Inside a hard shin shell lies a 4 mm metal stay, and over it a 5 mm soft liner that peels off for washing. The liner would feel the stay as a ridge. Fill the rest.

Positions are (u, x): u round the shin on the shell's outer face, from its front middle, positive to the outer side; x down from the knee, in mm.
- Shell: calf band u -112 to 142, x 87 to 153; ankle band u -92 to 119, x 274 to 338; a spine u ±42 between them.
- Strap slots lie 14 mm inside the bands' outer ends and stay open.
- Stay corners: (121, 97), (121, 141), (24, 154), (5, 312), (-5, 312), (-22, 155), (38, 106), rounded.
- A metal tongue comes through the shell and is screwed to the stay, at u 97 to 120, x 96 to 140.
- The leg must not touch the shell's other rims.
- Up to 89 N presses on the ankle band.
- It must not soak up sweat. 150 a year.

At the ankle the stay is only 10 to 20 mm wide, and without a filler the liner would press there alone. I make the underlay exactly as thick as the stay, 4 mm, so both are flush and the band bears with its whole width.

It has to hold its height under 89 N and stay dry, so it is firm closed-cell foam. It is cut flat and shaped warm to the shell's curve, which needs no mould. The foam's middle lies 4.55 mm inside the face that u is measured on, so over the 87 degrees of bend toward each end the flat blank must be 6.9 mm shorter than u says.

The window follows the stay with 0.8 mm of play all round, enough for a hand-laid bond, and opens wider at the stay's screwed end. The outline runs 8 mm past the shell's upper and inner rims and 4 mm past the lower one, so the leg meets foam first. At the outer ends it stops 18 mm short, which keeps the strap slots clear. The outline's corners are rounded, so they do not lift when the liner is peeled off.

At the calf band's outer end the window's mouth starts at x 95. The shell starts at x 87, so with a mouth from x 85 the foam's upper rim would be a loose strip 6 mm wide from u 86 to 122, with no shell to bond to, and the shell's rim beside it would be bare. From x 95, 8 mm of foam lies over the shell, and the mouth still clears the tongue by 1 mm. The two corners where the mouth runs out through the band's end have a 3 mm radius, as sharp ones would lift with the liner.

CAD program (build123d, mm):

```python
"""Right shin underlay. Y is the brief's x, down from the knee; X points to the outer side and Z forward, from the shell's outer face at the front middle."""

import functools
import math
from build123d import *

SEAM = 0.3
SHELL_T = 2.4
LINER_RIM = 8
STRAP_T = 1.5
UNDERLAY_T, UNDERLAY_PLAY = 4, 0.8
# The mouth clears the tongue. It widens just past the foam's end at u 124, so that its 3 mm radii round the foam's corners there
UNDERLAY_MOUTH = [(86, 95), (124.1, 95, 3), (124.1, 88), (130, 88), (130, 148), (124.1, 148), (124.1, 141, 3), (86, 141)]
STRAP_LAP = STRAP_T + 0.1
SHIN_BANDS = {"upper": (87, 153), "lower": (274, 338)}
SHIN_RUNS = {"upper": [(48, -50), 6, (96, -37), 40], "lower": [(48, -50), 6, (42, -37), 75]}  # each band is curved one way only
SHIN_WINGS = {"upper": (-112, 142), "lower": (-92, 119)}  # inner and outer end, along the run
SHIN_SPINE, SHIN_WINDOW, SLOT_EDGE = 42, (161, 274), 14
BOND = 0.15
STAY_FACE = {"shin": SHELL_T + BOND, "thigh": 1.5}  # under the shell's face
STAY_OUTLINES = {"shin": [(121, 97), (121, 141), (24, 154, 34), (5, 312, 4), (-5, 312, 4), (-22, 155, 50), (38, 106, 50)],
                 "thigh": [(-40, 74), (-26, 70), (-26, 45), (30, 45), (42, 66), (76, 70), (150, 84), (150, 100), (76, 114), (30, 114), (-40, 98)]}
STAY_CORNER = 6


def outline(points, radius):
    """A polygon with rounded corners; a point's third number is a radius of its own."""
    with BuildSketch(mode=Mode.PRIVATE) as s:
        add(Face(Wire.make_polygon([point[:2] for point in points])))
        for x, y, *own in points:
            fillet(s.vertices().sort_by_distance((x, y, 0))[0], own[0] if own else radius)
    return s.sketch


def eye(radius, over=25):
    """The steps of a webbing's end that goes round a bar and is sewn back on itself."""
    r, angle = abs(radius), math.radians(over)
    return [(r, math.copysign(180 + over, radius)), (2 * r * math.cos(angle) - STRAP_LAP) / math.sin(angle), (r, math.copysign(over, -radius)), 12]


class Run:
    """The line that a sheet is bent along, in the XZ plane. It leaves its start toward +x; u is the length along it, lift the height over it."""

    def __init__(self, ahead, behind=(), start=(0, 0), heading=0):
        self.legs = []  # u at the start, length, curvature, x, z, heading
        for steps, way in ((behind, -1), (ahead, 1)):
            u, state = 0, (*start, heading)
            for step in steps:
                length, bend = (step[0] * math.radians(abs(step[1])), math.copysign(1 / step[0], step[1])) if isinstance(step, tuple) else (step, 0)
                after = self.walk(*state, bend, way * length)
                self.legs.append((min(u, u + way * length), length, bend, *(state if way > 0 else after)))
                u, state = u + way * length, after
        self.legs.sort()
        k = len(behind)
        if k and self.legs[k - 1][2] == self.legs[k][2]:
            first, second = self.legs[k - 1], self.legs.pop(k)
            self.legs[k - 1] = (first[0], first[1] + second[1], *first[2:])
        self.ends = self.legs[0][0], self.legs[-1][0] + self.legs[-1][1]

    @staticmethod
    def walk(x, z, heading, bend, length):
        if not bend:
            return x + length * math.cos(heading), z + length * math.sin(heading), heading
        to = heading + bend * length
        return x + (math.sin(to) - math.sin(heading)) / bend, z - (math.cos(to) - math.cos(heading)) / bend, to

    @classmethod
    def round(cls, tail, *wheels):
        """A strap drawn taut round (centre, radius) wheels; a negative radius turns it clockwise. Its tail is (degrees on the first wheel, the steps of its free end)."""
        spans = []
        for (a, ra), (b, rb) in zip(wheels, wheels[1:]):
            gap = b - a
            spans.append((math.atan2(gap.Z, gap.X) - math.asin((rb - ra) / gap.length), math.sqrt(gap.length ** 2 - (rb - ra) ** 2)))
        steps = [spans[0][1]]
        for (_, r), (before, _), (after, length) in zip(wheels[1:], spans, spans[1:]):
            steps += [(abs(r), math.degrees(after - before) % math.copysign(360, r)), length]
        (centre, first), last, heading = wheels[0], wheels[-1][1], spans[0][0]
        start = centre.X + first * math.sin(heading), centre.Z - first * math.cos(heading)
        return cls(steps + eye(last), [(abs(first), math.copysign(tail[0], first)), *tail[1:]], start, heading)

    def plane(self, u, y=0, lift=0):
        u0, _, bend, *state = max((leg for leg in self.legs if leg[0] <= u), default=self.legs[0])
        x, z, heading = self.walk(*state, bend, u - u0)
        out = Vector(-math.sin(heading), 0, math.cos(heading))
        return Plane(Vector(x, y, z) + out * lift, x_dir=(out.Z, 0, -out.X), z_dir=out)

    def at(self, u, y=0, lift=0):
        return self.plane(u, y, lift).origin

    def band(self, y0, y1, lifts):
        """The bent sheet at an even width."""
        edges = [Edge.make_line(*[self.at(u, y0, lift) for lift in lifts]) for u in self.ends]
        for u, length, bend, *_ in self.legs:
            for lift in lifts:
                a, m, b = [self.at(u + t * length, y0, lift) for t in (0, 0.5, 1)]
                edges.append(Edge.make_three_point_arc(a, m, b) if bend else Edge.make_line(a, b))
        return Solid.extrude(Face(Wire(edges)), (0, y1 - y0, 0))

    def wrap(self, flat, lifts, bevel=0):
        """A flat pattern, drawn in (u, y), bent along the run. Its edges stay square to the sheet, or go in by bevel for each mm under its outer face."""
        walls = []
        for edge in flat.face().outer_wire().edges():
            span, inward = edge.bounding_box(), 90 if flat.face().is_inside(edge @ 0.5 + (edge % 0.5).rotate(Axis.Z, 90) * SEAM) else -90
            crossings = [p for leg in self.legs if span.min.X + 0.01 < leg[0] < span.max.X - 0.01 for p in edge.find_intersection_points(Edge.make_line((leg[0], -999), (leg[0], 999)))]
            marks = sorted([0, 1, *map(edge.param_at_point, crossings)])
            for t0, t1 in zip(marks, marks[1:]):
                rails, steps = [], [t0 + (t1 - t0) * k / 16 for k in range(17)]
                for lift in (lifts[0] - 0.5, lifts[1] + 0.5):
                    points = [edge @ t + (edge % t).rotate(Axis.Z, inward) * bevel * (lifts[1] - lift) for t in steps]
                    rails.append(Edge.make_spline([self.at(p.X, p.Y, lift) for p in points], parameters=list(range(17))))
                walls.append(Face.make_surface_from_curves(*rails))
        span = flat.bounding_box()
        parts = self.band(span.min.Y - 5, span.max.Y + 5, lifts).split(Shell(walls), keep=Keep.ALL)
        return min(parts, key=lambda part: part.bounding_box().size.Y)


UNDERLAY = (-STAY_FACE["shin"] - UNDERLAY_T, -STAY_FACE["shin"])
SHIN = {band: Run(steps, steps) for band, steps in SHIN_RUNS.items()}


def shin_flat(rim=0):
    """Two bands and the spine between them. With a rim, as for the underlay, it stands out past the shell and ends short of the strap slots."""
    sides = []
    for k, way in ((1, 1), (0, -1)):
        upper, lower = [SHIN_WINGS[band][k] + (0 if not rim else -SLOT_EDGE - 4 if k else -rim) for band in SHIN_BANDS]
        (a, b), (c, d), spine = SHIN_BANDS["upper"], SHIN_BANDS["lower"], way * (SHIN_SPINE + 0.7 * rim)
        sides += [(upper, a - rim), (upper, b + rim), (spine, SHIN_WINDOW[0] + rim), (spine, SHIN_WINDOW[1] - rim), (lower, c - rim), (lower, d + rim / 2)][::way]
    return outline(sides, 12)


def shin_wrap(flat, lifts, bevel=0):
    cut = Plane((0, sum(SHIN_WINDOW) / 2, 0), z_dir=(0, 1, 0))
    return SHIN["upper"].wrap(flat, lifts, bevel).split(cut, Keep.BOTTOM) + SHIN["lower"].wrap(flat, lifts, bevel).split(cut, Keep.TOP)


def stay_flat(which, play=0):
    wire = outline(STAY_OUTLINES[which], STAY_CORNER).wire()
    return Face(wire.offset_2d(play) if play else wire)


def underlay_window():
    with BuildSketch(mode=Mode.PRIVATE) as s:
        add([stay_flat("shin", UNDERLAY_PLAY), outline(UNDERLAY_MOUTH, 2)])
    return s.sketch


@functools.cache
def make_right_shin_underlay():
    """Firm closed-cell foam, cut out round the stay and flush with it, so that the liner lies on an even bed and each band bears with its whole width."""
    with BuildPart() as p:
        add(shin_wrap(shin_flat(LINER_RIM), UNDERLAY))
        add(SHIN["upper"].wrap(underlay_window(), (UNDERLAY[0] - 1, UNDERLAY[1] + 1)), mode=Mode.SUBTRACT)
    return p.part


def way(frame, *xyz):
    return [round(v, 6) for v in ((frame * Pos(*xyz)).position - frame.position).normalized()]


OUT = (0, 0, 1)


def step(copies, frame=None, side=OUT, travel=60):
    return {"put": copies, "from": way(frame, *side), "travel": travel} if frame else {"put": copies}


result = make_right_shin_underlay()
```
